A doll up to 400 mm long and 1 kg leans on this panel in a folding stroller. It hangs by its two top corners, 216 mm apart, from handle tubes that slope at 42 degrees and have 231 mm between them. The back itself leans at 60 degrees. The seat meets it about 270 mm below the top edge, at 104 degrees, and is sewn to it there. Two 11 mm tubes carry the seat on their front ends, which slope as it does, their axes 207 mm apart. Its middle lies 9 mm below the line of those ends; behind them the tubes drop away more steeply. The panel must fold away with the frame and survive washing. One is needed per stroller, 100,000 a year, and every edge will be bound with tape.

A flat sheet would let the doll roll out sideways, so the panel has a flat middle and a wing on each side, turned forward by 55 degrees. The wings' outer edges slope at 44 degrees, close to the handle tubes, while the middle leans at 60. The wings therefore widen from 18 mm at the top to more than 100 mm at the seat, where the doll's hips need holding. Between the lines where the planes would meet, the middle narrows from about 195 to 87 mm; the curves beside it leave about 174 to 65 mm flat.

The cloth is woven polyester, 0.5 mm thick, which washes and folds. Wings and middle are flat and meet in plain 20 mm curves, so the panel unrolls into one piece without darts. At this volume a steel-rule die cuts it from the roll. The lower edge runs on below the seat to give the seam its allowance, and rises at the sides to pass over the seat's tubes.

The model, in CadQuery:

```python
"""Back panel. The origin is the middle of its top edge; x runs across, y up its slope and z forward, square to it."""

from math import asin, atan, atan2, cos, degrees, hypot, radians, sin, tan
import cadquery as cq

TUBE = 11
PLAY = 0.2  # between neighbours on one rivet; the riveter stops at a set height, so that the pivots stay free
HALF_TRACK = 121
MAIN_PIVOT = cq.Vector(-2, 0, 260)
HANDLE_SLOPE = 42
FRONT_SLOPE = 45
REAR_SLOPE = 67.5
STRAP_AT = 60  # up the handle tube from the main pivot
SEAT_AT = 51  # down the front leg from its top rivet
CORNER_AT = 171  # down the rear leg from its pivot
HINGE_DROP, STRAP_DROP = 18, 14.5  # front leg and rear leg pivot below the handle tube
SEAT_KNEE, SEAT_TIP, SEAT_SLOPE = 22, 41, 16  # seat tube beyond the front leg
LEAF = 3
PLUG_HEAD = 1.2
CLOTH = 0.5
TAPE = 0.4
TOP_CORNER, EDGE_Y, EDGE_SLOPE = cq.Vector(-177, 0, 429), 108, 44  # the back's side edges
BACK_SLOPE, TOP_DEPTH, WING, WING_R = 60, 15, 55, 20
SEAT_LEVEL = -9
SEAT_FLOOR = 32
SEAM = 11
SEAM_FULL = 86


def way(angle):
    """Unit vector in the side view."""
    return cq.Vector(cos(radians(angle)), 0, sin(radians(angle)))


def slope(vector):
    return degrees(atan2(vector.z, vector.x))


Y = cq.Vector(0, 1, 0)
UP_HANDLE, DOWN_FRONT, DOWN_REAR = way(180 - HANDLE_SLOPE), way(-FRONT_SLOPE), way(180 + REAR_SLOPE)
STRAP_RIVET = MAIN_PIVOT + UP_HANDLE * STRAP_AT
LEG_RIVET = MAIN_PIVOT + way(-90 - FRONT_SLOPE) * HINGE_DROP
SEAT_PIVOT = LEG_RIVET + DOWN_FRONT * SEAT_AT
REAR_PIVOT = STRAP_RIVET + way(-90 - HANDLE_SLOPE) * STRAP_DROP
CORNER = REAR_PIVOT + DOWN_REAR * CORNER_AT
SEAT_RISE = slope(SEAT_PIVOT - CORNER)
TIP = SEAT_PIVOT + way(SEAT_RISE) * SEAT_KNEE + way(SEAT_SLOPE) * (SEAT_TIP + PLUG_HEAD)
R, LAYER = TUBE / 2, LEAF + PLAY
FIRST = HALF_TRACK - R - PLAY
SECOND = FIRST - LAYER
SEAT_Y = SECOND - LAYER - R
BACK = cq.Location(cq.Plane(TOP_CORNER - way(90 - BACK_SLOPE) * TOP_DEPTH, xDir=Y, normal=way(90 - BACK_SLOPE)))
SEAT = cq.Location(cq.Plane(TIP, xDir=way(SEAT_SLOPE), normal=way(90 + SEAT_SLOPE)))
SEAT_ON_BACK = BACK.inverse * SEAT
SEAT_RAKE = tan(atan(-SEAT_LEVEL / (SEAT_Y - SEAT_FLOOR)) + asin(R / hypot(SEAT_LEVEL, SEAT_Y - SEAT_FLOOR)))  # up to the top of a tube


def wing(side):
    """Two planes through a side edge of the back: the wing's own, facing in, and the one square to it, facing the cloth."""
    tilt = radians(EDGE_SLOPE - BACK_SLOPE)
    corner, edge = cq.Vector(side * EDGE_Y, 0, TOP_DEPTH), cq.Vector(0, -cos(tilt), -sin(tilt))
    inward = cq.Vector(side * cos(radians(WING)), 0, sin(radians(WING))).cross(edge) * -side
    return cq.Plane(corner, normal=inward), cq.Plane(corner, normal=edge.cross(inward) * side)


def in_front_of(plane):
    """A block large enough to stand for all that a plane faces."""
    return cq.Workplane(plane).rect(2000, 2000).extrude(1000)


def trough():
    """The room in front of the back and between its wings."""
    room = cq.Workplane("XY").box(340, 380, 200, centered=(True, True, False)).translate((0, -150, 0))
    for side in (-1, 1):
        room = room.intersect(in_front_of(wing(side)[0]))
    return room.faces("<Z").edges("not |X").fillet(WING_R)


def back_outline():
    """All that lies inside the back's top and side edges."""
    room = cq.Workplane("XY").box(260, 320, 300).translate((0, -160, 0))
    for side in (-1, 1):
        room = room.intersect(in_front_of(wing(side)[1]))
    return room


def under_seam():
    """All that lies under the seam's allowance, whose lower edge is given from the middle outward."""
    low, high = SEAT_LEVEL - SEAM, R + CLOTH + TAPE + PLAY
    half = [
        (SEAT_FLOOR, low),
        (SEAM_FULL, low + (SEAM_FULL - SEAT_FLOOR) * SEAT_RAKE),
        (SEAT_Y - 3, high),
        (150, high),
        (150, -150),
    ]
    return cq.Workplane("YZ").polyline([*half[::-1], *((-y, z) for y, z in half)]).close().extrude(-300)


def cloth(faces):
    """Cloth laid on faces, its edges square to them."""
    pieces = [face.thicken(CLOTH) for face in faces]
    return cq.Workplane(obj=pieces[0].fuse(*pieces[1:]).clean())


def make_back_panel():
    outline = back_outline().cut(cq.Workplane(obj=under_seam().val().moved(SEAT_ON_BACK))).val()
    return cloth([face for skin in trough().faces().vals() for face in skin.intersect(outline).Faces()])


result = make_back_panel()
```
